- Carries three soft tubes through the closure of a 1 L bottle and stays still while the cap turns: a vent and a liquid line above, a dip tube below the line.
- Datum: its seal face, z = 0, upward, on the neck's axis.
- Gasket under that face: 28.4 mm bore, 34.4 mm outside, 1.5 mm thick, to be carried by the insert.
- Bottle mouth: 30 mm bore.
- Cap: thread crests 34.9 mm across; a 2 mm thick shoulder with a 25 mm opening presses down at z = 2.
- Tubes: 3.2 mm bore, 6.4 mm outside. Ties on the upper two are 8 mm across, with a head reaching 6.8 mm from the tube's axis.
- Each upper tube is pulled with 15 N. Pressure is 0.14 bar; water should pass at 0.4 L/min.
- Wetted, gamma sterilised. 20,000 a year.

Medical polypropylene flows into thin barbs and suits contact with the product. It must be a grade stabilised for gamma, which makes ordinary polypropylene brittle. The piece is injection moulded, with slides for the barb stems and its gate on the flange's edge, off the seal face.

A 34.4 x 2 mm flange takes the cap's thrust and passes its thread. The 28.8 mm skirt centres it in the mouth and stretches the gasket slightly. The 24.4 mm boss turns freely in the cap's opening and stands 3.5 mm above the cap, which keeps the tubes off it. It is cored to 1.8 mm walls.

The upper ports stand 13 mm apart, so even a tie head that faces the other tube clears its tie by 13 - 6.8 - 4 = 2.2 mm. The crests are 4.1 mm, a 28% stretch. The bore is 2.25 mm at its narrowest and widens both ways for draft. Where the upper stems are thinnest, a straight pull of 15 N gives about 3 MPa. Sideways at the barb's tip, 7 mm up, the same pull bends the stem with about 16 MPa, roughly half of polypropylene's yield of some 30 MPa.

A spigot carries the lower barb below the skirt, where slides can reach it.

CAD program (build123d, mm):

```python
"""Port insert."""

from build123d import *

FLANGE_D, FLANGE_T, SKIRT_D, SKIRT_H, SKIRT_T = 34.4, 2, 28.8, 4, 1.4
BOSS_D, BOSS_H, INSERT_WALL, PORT_X = 24.4, 7.5, 1.8, 6.5
SPIGOT_D, SPIGOT_END = 5, -5  # it carries the dip tube's barb clear of the skirt
CAP_PLAY = 0.3
BARB_L, BARB_ROOT, BARB_NECK, BARB_CREST, BARB_TIP, CREST_Z, BARB_BORE = 7, 4.2, 3.5, 4.1, 3.2, 4, 2.25  # the bore at its narrowest
BLEND = 0.5
UP = (Align.CENTER, Align.CENTER, Align.MIN)
PORTS = [Pos(-PORT_X, 0, BOSS_H), Pos(PORT_X, 0, BOSS_H), Pos(PORT_X, 0, SPIGOT_END) * Rot(X=180)]  # in the insert: vent, line, dip tube


def turned(*points):
    """A solid of revolution about Z from its (radius, height) outline; a third number rounds that corner."""
    with BuildPart() as solid:
        with BuildSketch(Plane.XZ) as outline:
            with BuildLine():
                Polyline(*[p[:2] for p in points], close=True)
            make_face()
            for r, z, radius in (p for p in points if len(p) == 3):
                fillet(outline.vertices().sort_by_distance((r, z, 0))[0], radius)
        revolve()
    return solid.part


def barb(neck=BARB_NECK, tip=BARB_TIP):
    """Hose barb for 3.2 mm bore, standing on z = 0, not yet bored; its stem thickens toward the root, against a sideways pull."""
    return turned((0, 0), (BARB_ROOT / 2 + BLEND / 2, 0), (BARB_ROOT / 2, BLEND / 2, BLEND), (neck / 2, CREST_Z - 0.2),
                  (BARB_CREST / 2, CREST_Z), (tip / 2, BARB_L, 0.3), (0, BARB_L))


boss, room, ceiling, skirt = BOSS_D / 2, BOSS_D / 2 - INSERT_WALL, BOSS_H - INSERT_WALL, SKIRT_D / 2
with BuildPart() as insert:
    add(turned((0, BOSS_H), (boss - 0.1, BOSS_H, 1), (boss, FLANGE_T, CAP_PLAY), (FLANGE_D / 2, FLANGE_T), (FLANGE_D / 2, 0),
               (skirt, 0), (skirt - 0.05, 0.6 - SKIRT_H), (skirt - 0.5, -SKIRT_H), (skirt - SKIRT_T + 0.1, -SKIRT_H), (skirt - SKIRT_T, 0, BLEND),
               (room, 0, BLEND), (room - 0.1, ceiling, BLEND), (0, ceiling)))
    with Locations((PORT_X, 0, 0)):
        add(turned((0, SPIGOT_END), (SPIGOT_D / 2, SPIGOT_END), (SPIGOT_D / 2 + 0.1, ceiling - BLEND / 2), (SPIGOT_D / 2 + BLEND, ceiling), (0, ceiling)))
    with Locations(*PORTS):
        add(barb())
    for port in PORTS:  # the bores widen both ways from the flange
        with Locations(Location((port.position.X, 0, FLANGE_T / 2), port.orientation)):
            Cone(BARB_BORE / 2, BARB_BORE / 2 + 0.12, BOSS_H + BARB_L - FLANGE_T / 2, align=UP, mode=Mode.SUBTRACT)

result = insert.part
```
